This piece closes one end of a splash-proof rover body and ties its side plates together. Datum: middle of the end face; x across, y up, z inward.

1. Side plates, their end corners chamfered 14 x 45°: faces at x ±110.5 to z 29.5, then at ±106. M3 x 8 screws enter 4.5 mm at z 3, y ±17 and z 17.75, y ±31.75. Their keys, 56.94 high and 2.5 proud, lie at z 12 to 19. A film of silicone sealant closes the joints with the side plates.
2. Cover plates on y ±34.75: M3 x 5 screws, 3.5 mm in, at x 0, ±62.5, z 33.5; 2 mm cord along z 37.5.
3. Three panels on the end face, screws likewise M3, 3.5 mm in, at y ±16.25: x 0, ±52, ±65.5, ±98.5. Their 2 mm cords: 96 x 24.5, radius 6, at x 0; 30 x 30, radius 7, at x ±82.
4. Openings inside those cords: at least 80 x 15 and 20 x 20.
5. Motors, 36 diameter, lie across at z 49, y 0.
6. 1,000 a year, outdoors.

Five faces of this bracket seal or locate something, so it is milled from 6061-T6 bar; the end holes are drilled and tapped in a jig, and the piece is anodised.

The depth is 40 mm, because the cover's cord runs at 37.5 and its groove needs a wall beyond it. Behind the end wall a channel 57 mm high clears the motors and takes the side plates' keys, which hold the top and bottom faces level with the sides.

The end wall is 6 mm thick at the panel screws. Their holes are 5.1 mm deep and stay blind, so no water gets round the cords. They must be finished with a flat-bottomed cutter, which leaves 0.9 mm: a 118° drill point would reach 5.85 mm and leave only 0.15 mm. Between screws, bays thin the wall to 4 mm to save weight. The openings come out at 91 x 19.5 and 25 x 25 mm.

Grooves are 2.5 x 1.5 mm and squeeze the cord by a quarter. The outer edges have 14 mm chamfers to match the side plates, and a band 184 mm long and 3 mm deep is sunk in top and bottom.

The part in FreeCAD (millimetres):

```python
"""End bracket. x across the rover, y up, z inward from the end face."""

import math

import FreeCAD as App
import Part
from FreeCAD import Vector

BOTH = (1, -1)
FRAME_L, FRAME_W, FRAME_H = 317, 241, 69.5  # the aluminium, without panels and screw heads
NOSE = 14  # 45 degree chamfers at both ends
M3 = 3
M3_CORE = 2.5
SIDE_T, TONGUE_T = 14.5, 10  # side plate, and its thinner ends
STEP_Y = 129  # shoulder that locates the end bracket
BLIND_THREAD, BLIND_DRILL, BLIND_WALL = 4.3, 5.1, 6  # deck and panel screws end in blind holes, so no water passes the cords
CORNER_IN, CORNER_OFF = 3, 3.75  # corner screws: from the face, and from the chamfer's edge
CORNER_THREAD, CORNER_DRILL = 5.5, 7
BRACKET_W, BRACKET_D = FRAME_W - 2 * TONGUE_T, 40
STEP_PLAY = 0.1  # between the bracket's inner lip and the side plate
BAND_L, BAND_BACK, BAND_DEEP, BAND_R = 184, 26.5, 3, 4.1  # sunk band in the bracket's top and bottom
CHANNEL = [(57, 11.5), (46, BLIND_WALL)]  # height and floor of the bracket's stepped channel
LIP_BAYS = (60, 13, [(1.5, 61), (64, 101)])  # lightening between the screws: height, floor, spans on each side of the middle
WALL_BAYS, BAY_R = (42, 4, [(5, 47), (70, 94)]), 6.5
GROOVE_W = 2.5
GROOVE_DEEP = 1.5
DECK_CORD = (217, 242, 3)  # centre line of the cord under top and bottom plate: width, length, radius
DECK_SCREW_Y = 125
DECK_PITCH = 62.5
PANEL_SCREW_Z = 16.25
LARGE_SCREW_X = 52
SMALL_SCREW_X = 16.5
SMALL_X = 82
LARGE_CORD, SMALL_CORD = (96, 24.5, 6), (30, 30, 7)
SIDE_ROW = [k * DECK_PITCH for k in range(-2, 3)]
END_ROW = SIDE_ROW[1:-1]
LARGE_SCREWS = [(k * LARGE_SCREW_X, s * PANEL_SCREW_Z) for s in BOTH for k in (-1, 0, 1)]
SMALL_SCREWS = [(k * SMALL_SCREW_X, s * PANEL_SCREW_Z) for s in BOTH for k in BOTH]
PANEL_SCREWS = LARGE_SCREWS + [(s * SMALL_X + x, z) for s in BOTH for x, z in SMALL_SCREWS]
OPENINGS = [(0, LARGE_CORD), (SMALL_X, SMALL_CORD), (-SMALL_X, SMALL_CORD)]
BAYS = [(s * (start + end) / 2, end - start, height, floor) for height, floor, spans in (LIP_BAYS, WALL_BAYS) for start, end in spans for s in BOTH]
CORNER_SCREWS = [(CORNER_IN, s * (FRAME_H / 2 - NOSE - CORNER_OFF)) for s in BOTH] + [(NOSE + CORNER_OFF, s * (FRAME_H / 2 - CORNER_IN)) for s in BOTH]


def grown(shape, by):
    """A rounded rectangle's sizes, larger all round."""
    width, length, radius = shape
    return width + 2 * by, length + 2 * by, radius + by


def rounded_rectangle(width, length, radius, z=0):
    """Wire parallel to XY, centred on the z axis."""
    x, y = width / 2 - radius, length / 2 - radius
    corners = []
    for cx, cy, start in ((x, y, 0), (-x, y, 90), (-x, -y, 180), (x, -y, 270)):
        angles = [math.radians(start + turn) for turn in (0, 45, 90)]
        corners.append([Vector(cx + radius * math.cos(a), cy + radius * math.sin(a), z) for a in angles])
    edges = []
    for i, corner in enumerate(corners):
        edges.append(Part.Arc(*corner).toShape())
        edges.append(Part.LineSegment(corner[2], corners[(i + 1) % 4][0]).toShape())
    return Part.Wire(edges)


def rounded_block(sizes, height):
    return Part.Face(rounded_rectangle(*sizes)).extrude(Vector(0, 0, height))


def groove(cord, height):
    outer = rounded_block(grown(cord, GROOVE_W / 2), height)
    return outer.cut(rounded_block(grown(cord, -GROOVE_W / 2), height))


def blind_m3(thread=BLIND_THREAD, drilled=BLIND_DRILL):
    """What a blind M3 hole takes away below z = 0."""
    down = Vector(0, 0, -1)
    hole = Part.makeCylinder(M3 / 2, thread, Vector(), down)
    return hole.fuse(Part.makeCylinder(M3_CORE / 2, drilled, Vector(), down)).removeSplitter()


screw_hole, corner_hole = blind_m3(), blind_m3(CORNER_THREAD, CORNER_DRILL)

half = FRAME_H / 2
profile = [(NOSE - half, 0), (half - NOSE, 0), (half, NOSE), (half, BRACKET_D), (-half, BRACKET_D), (-half, NOSE)]
points = [Vector(-BRACKET_W / 2, y, z) for y, z in profile]
bracket = Part.Face(Part.makePolygon(points + points[:1])).extrude(Vector(BRACKET_W, 0, 0))

for height, floor in CHANNEL:
    bracket = bracket.cut(Part.makeBox(BRACKET_W, height, BRACKET_D, Vector(-BRACKET_W / 2, -height / 2, floor)))
for x, width, height, floor in BAYS:
    bay = rounded_block((width, height, BAY_R), BRACKET_D)
    bracket = bracket.cut(bay.translated(Vector(x, 0, floor)))
for x, cord in OPENINGS:
    opening = rounded_block(grown(cord, -GROOVE_W), BRACKET_D)
    bracket = bracket.cut(opening.translated(Vector(x, 0, 0)))
    bracket = bracket.cut(groove(cord, GROOVE_DEEP).translated(Vector(x, 0, 0)))
panel_hole = screw_hole.rotated(Vector(), Vector(1, 0, 0), 180)
for x, y in PANEL_SCREWS:
    bracket = bracket.cut(panel_hole.translated(Vector(x, y, 0)))

band_sizes = (BAND_L, 2 * BAND_BACK, BAND_R)
band = Part.makeLoft([rounded_rectangle(*band_sizes), rounded_rectangle(*grown(band_sizes, -BAND_DEEP), z=-BAND_DEEP)], True, True)
deck_groove = groove(DECK_CORD, -GROOVE_DEEP).translated(Vector(0, FRAME_L / 2, 0))
deck_holes = [screw_hole.translated(Vector(x, FRAME_L / 2 - DECK_SCREW_Y, 0)) for x in END_ROW]
for s in BOTH:
    shoulder = Vector(s * (FRAME_W / 2 - STEP_PLAY) - SIDE_T, -FRAME_H / 2, FRAME_L / 2 - STEP_Y)  # shoulders against the side plates
    bracket = bracket.cut(Part.makeBox(2 * SIDE_T, FRAME_H, BRACKET_D, shoulder))
    face = App.Placement(Vector(0, s * FRAME_H / 2, 0), App.Rotation(Vector(-s, 0, 0), Vector(0, 0, 1), Vector(0, s, 0)))
    for tool in [band, deck_groove] + deck_holes:
        bracket = bracket.cut(tool.transformed(face.toMatrix()))
    side_hole = corner_hole.rotated(Vector(), Vector(0, 1, 0), s * 90)
    for depth, height in CORNER_SCREWS:
        bracket = bracket.cut(side_hole.translated(Vector(s * BRACKET_W / 2, height, depth)))

result = bracket.removeSplitter()
Part.show(result)
```
